- The finger piece of a folding motorcycle clutch lever; 2,000 a year, outdoors, in full view.
- Datum: hinge (0, 0), middle plane z = 0; x outboard, y toward the grip; mm.
- Hinge sleeve, 10.03 across, pressed in; fork cheeks 15 apart, back wall 9.4 from the hinge. A flat 9 from the hinge stops the fold.
- Return spring round the sleeve: 14.3 across, 8.9 high. Its leg needs a wall 7.7 from the hinge, square to a line 25° from x toward y.
- Push rod, 6 across, along y = 17.5: slides 12, tail stopping at x = 39.5.
- Thumbwheel on the rod, 21 × 9.3, from x = 9.95; thrusts outboard with 1.8 kN; thumbed from both faces.
- M4 × 5 screw from below at x = 24, guiding the rod.
- Sprung 3 mm ball against the wheel's outboard face at y = 12.2, z = −3.7.
- Hand: 300 N toward the grip at (102, 13).
- End within 175 of the hinge: ball 16 across, flattened to 14 at least.

A long, cranked, polished shape with crowned sides suits closed-die forging in 6061, aged to T6. The grain follows the crank, and milling is left to the root, the scallop in the front edge and seven grooves. The parting lies in the middle plane, with 6 degrees of draft each way.

The blade is 14 mm thick, as the end rule asks, and clears each cheek by 0.5 mm. Near x = 60 it is about 11 mm deep and carries 300 N × 42 mm = 12.6 N m, roughly 60 MPa.

A 9 mm slot splits the root into two 2.5 mm ears for the spring, and its slanted end is the wall for the leg. The 9.5 mm window leaves the wheel 0.2 mm of play and opens toward the grip, so the wheel slides in from there.

The rod's 6.2 mm bore ends in a drill point, which stops the tail. The ball's pocket is drilled through the inboard lug, parallel to the rod. An 8 mm hole takes 2 g off the end.

The model, in CadQuery:

```python
"""Blade."""

from math import cos, hypot, radians, sin, tan
import cadquery as cq


def polar(length, angle, start=(0, 0)):
    return start[0] + length * cos(radians(angle)), start[1] + length * sin(radians(angle))


BLADE_T, BLADE_EDGE_R, BLADE_DRAFT, CROWN_R = 14, 2.5, 6, 25
TIP, TIP_R, TIP_HOLE, TIP_CHAMFER, TIP_ANGLES = (147.3, -1), 8.2, 8, 0.5, (72, 210)
ROOT_R, ROOT_EDGE_R, LUG_X, LUG_Y, LUG_ROOT_R = 9, 1, 3.8, 24.3, 2.5
KNEE, KNEE_R, RAMP_ANGLE = (23.8, -ROOT_R), 13, 46
TIP_BACK, TIP_NECK = (polar(TIP_R, angle, TIP) for angle in TIP_ANGLES)
BACK_CORNERS = [(polar(49, TIP_ANGLES[0] + 90, TIP_BACK), 500), ((57, 31.3), 30), ((26, LUG_Y), 60)]  # point, radius
ROOT_CORNERS = [((2.8, LUG_Y), 3.5), ((2.8, 12.5), 4), ((-12.5, 12.5), 10), ((-12.5, -14), 11), ((22, -10.5), 14)]  # as forged
FRONT_CORNERS = [((52, 20.7), 24), ((101, 13.3), 350), (polar(8.5, TIP_ANGLES[1] - 90, TIP_NECK), 12)]
SLOT_W, SLOT_WALL, SLOT_ANGLE = 9, 7.7, 25  # slant of the spring slot's back wall
WINDOW_X, WINDOW_W, WINDOW_Y = 9.8, 9.5, 6.7
GROOVE_X, GROOVE_PITCH, GROOVE_ANGLE, GROOVE_R, GROOVE_DEPTH = 32.7, 4.25, -83, 1.25, 0.7
GROOVES = [(14.7, 7), (18, 6), (21.5, 4.5), (23.7, 3.3), (25, 2.2), (26, 1.5), (26.4, 1.2)]  # y of the far end, length
SCALLOP, SCALLOP_BENDS, SCALLOP_R = [(11, -13.6), (24.5, -11.9), (42, 5.8), (49, 8.2)], [15, 15], 4
HINGE_HOLE = 10
ROD_Y = 17.5
ROD_IN = 1.5
NOSE_X = -1
ROD_L = 39
TAIL_D = 3
POINT_ANGLE = 118
ROD_BORE, ROD_DRILL = 6.2, 6
KEY_X = 24
KEY_D = 4
DETENT_R = 6.5
DETENT_ANGLE = 215
POCKET_D = 3.1
POCKET_DEPTH = 9
GROOVE_STARTS = [((GROOVE_X + k * GROOVE_PITCH, y), length) for k, (y, length) in enumerate(GROOVES)]
POINT_SLOPE = tan(radians(90 - POINT_ANGLE / 2))
ROD_BORE_END = NOSE_X + ROD_IN + ROD_L - (ROD_DRILL - TAIL_D) / 2 * POINT_SLOPE
DETENT = polar(DETENT_R, DETENT_ANGLE, (ROD_Y, 0))
POCKET_END = WINDOW_X + WINDOW_W + POCKET_DEPTH


def rounded_polyline(points, radii, z=0):
    """An open polyline whose inner corners are rounded, each with its own radius."""
    line = cq.Workplane("XY", origin=(0, 0, z)).moveTo(*points[0])
    for before, point, after, radius in zip(points, points[1:], points[2:], radii):
        corner = cq.Vector(*point)
        back = (cq.Vector(*before) - corner).normalized()
        ahead = (cq.Vector(*after) - corner).normalized()
        reach = radius / tan(back.getAngle(ahead) / 2)
        start, end = corner + back * reach, corner + ahead * reach
        line = line.lineTo(start.x, start.y).tangentArcPoint((end.x, end.y), relative=False)
    return line.lineTo(*points[-1])


def forged_body(thickness=BLADE_T):
    """The blade as the dies form it: drafted from the middle plane, with crowned sides and round edges."""
    points, radii = zip(*BACK_CORNERS, *ROOT_CORNERS, *FRONT_CORNERS)
    return (
        rounded_polyline([TIP_BACK, *points, TIP_NECK], radii)
        .threePointArc(polar(TIP_R, 0, TIP), TIP_BACK)
        .close()
        .extrude(thickness / 2, taper=BLADE_DRAFT)
        .mirror("XY", union=True)
        .edges().filter(lambda edge: abs(edge.Center().z) < 0.01)
        .fillet(CROWN_R)
        .faces("|Z").edges()
        .fillet(BLADE_EDGE_R)
    )


def root_outline():
    """What stays when the root is milled: it is bounded by the lug's face, the hub and the front edge up to the knee."""
    reach = ROOT_R + LUG_ROOT_R
    x = LUG_X - LUG_ROOT_R  # centre of the round between the lug and the hub
    y = (reach**2 - x**2) ** 0.5
    return (
        rounded_polyline([(0, -ROOT_R), KNEE, polar(18, RAMP_ANGLE, KNEE)], [KNEE_R], -BLADE_T / 2)
        .lineTo(60, -20)
        .lineTo(170, -20)
        .lineTo(170, 40)
        .lineTo(LUG_X, 40)
        .lineTo(LUG_X, y)
        .tangentArcPoint((x * ROOT_R / reach, y * ROOT_R / reach), relative=False)
        .threePointArc((-ROOT_R, 0), (0, -ROOT_R))
        .close()
    )


def scallop_path():
    return rounded_polyline(SCALLOP, SCALLOP_BENDS).wire().val()


blade = root_outline().extrude(BLADE_T).faces("|Z").edges().fillet(ROOT_EDGE_R).intersect(forged_body())

path = scallop_path()
scallop = cq.Workplane(cq.Plane(path.startPoint(), (0, 0, 1), path.tangentAt(0))).circle(SCALLOP_R).sweep(path)
blade = blade.cut(scallop)

slot = (
    cq.Workplane("XY")
    .box(30, 40, SLOT_W, centered=(False, True, True))
    .translate((SLOT_WALL - 30, 0, 0))
    .rotate((0, 0, 0), (0, 0, 1), SLOT_ANGLE)
)
window = (
    cq.Workplane("XY")
    .box(WINDOW_W, 30, 2 * BLADE_T, centered=(False, False, True))
    .translate((WINDOW_X, WINDOW_Y, 0))
)
blade = blade.cut(slot).cut(window)

for start, length in GROOVE_STARTS:
    plane = cq.Plane((*start, BLADE_T / 2 + GROOVE_R - GROOVE_DEPTH), (*polar(1, GROOVE_ANGLE), 0), (0, 0, 1))
    groove = (
        cq.Workplane(plane)
        .moveTo(-GROOVE_R, 0)
        .threePointArc(polar(GROOVE_R, 135), (0, GROOVE_R))
        .lineTo(length, GROOVE_R)
        .threePointArc(polar(GROOVE_R, 45, (length, 0)), (length + GROOVE_R, 0))
        .close()
        .revolve(360, (0, 0, 0), (1, 0, 0))
    )
    blade = blade.cut(groove)

hinge_hole = cq.Workplane("XY", origin=(0, 0, -BLADE_T)).circle(HINGE_HOLE / 2).extrude(2 * BLADE_T)
tip_hole = cq.Workplane("XY", origin=(*TIP, -BLADE_T)).circle(TIP_HOLE / 2).extrude(2 * BLADE_T)
blade = (
    blade.cut(hinge_hole)
    .cut(tip_hole)
    .edges("%CIRCLE")
    .filter(lambda edge: hypot(edge.Center().x - TIP[0], edge.Center().y - TIP[1]) < 0.01)
    .chamfer(TIP_CHAMFER)
)

rod_bore = (
    cq.Workplane("XY", origin=(0, ROD_Y, 0))
    .moveTo(0, 0)
    .lineTo(0, ROD_BORE / 2)
    .lineTo(ROD_BORE_END, ROD_BORE / 2)
    .lineTo(ROD_BORE_END, ROD_DRILL / 2)
    .lineTo(ROD_BORE_END + ROD_DRILL / 2 * POINT_SLOPE, 0)
    .close()
    .revolve(360, (0, 0, 0), (1, 0, 0))
)
# the ball's pocket is drilled through the lug
pocket = cq.Workplane("YZ").center(*DETENT).circle(POCKET_D / 2).extrude(POCKET_END)
key_hole = cq.Workplane("XY").center(KEY_X, ROD_Y).circle(KEY_D / 2).extrude(-BLADE_T / 2)
blade = blade.cut(rod_bore).cut(pocket).cut(key_hole)

result = blade
```
